Beside each of a rover's two batteries a bar stops it from sliding outward, which makes two bars a year. The 7.7 kg battery rests on foam, its base 12 mm above the deck, and its side wall is 164 mm long at the foot; two other bars, 167 mm apart, close the ends of the tray. The 4 mm deck has M6 threads on its underside, 11.5 mm out from the battery's wall and 58 mm either side of its middle, and a hard turn outdoors pushes the battery sideways with 60 N.

A stop for a battery on foam has to reach past the foam. This bar is 22 mm high, so 10 mm of it overlaps the case, and the battery can't ride over it while it is held down.

It is sawn from 6061 flat bar, 20 mm wide and 166.5 mm long, which drops between the end bars with 0.25 mm at each end. Its inner face stands 1.5 mm from the battery's wall, enough to lower the battery in without letting it gather speed.

Two 6.6 mm holes run down through the full height for M6 × 30 screws, with 6.7 mm of metal on each side. A push of 60 N at 17 mm above the deck tips the bar with 1 N m, and the screws, 10 mm from its outer edge, hold that with about 50 N each.

The model, in CadQuery:

```python
"""Short tray bar."""

import cadquery as cq

BATTERY_L = 166
BAR_W, BAR_H, TRAY_PLAY = 20, 22, 0.5
TRAY_Y = BATTERY_L / 2 + TRAY_PLAY + BAR_W / 2
SHORT_BAR_L = 2 * TRAY_Y - BAR_W - TRAY_PLAY
SHORT_BAR_SCREWS = (-58, 58)
CLEAR = {3: 3.4, 4: 4.5, 5: 5.5, 6: 6.6, 8: 9}

length = SHORT_BAR_L
width = BAR_W

bar = (
    cq.Workplane("XY")
    .box(length, width, BAR_H, centered=(True, True, False))
    .faces(">Z")
    .workplane(origin=(0, 0, BAR_H))
    .pushPoints([(x, 0) for x in SHORT_BAR_SCREWS])
    .hole(CLEAR[6])
)

result = bar
```
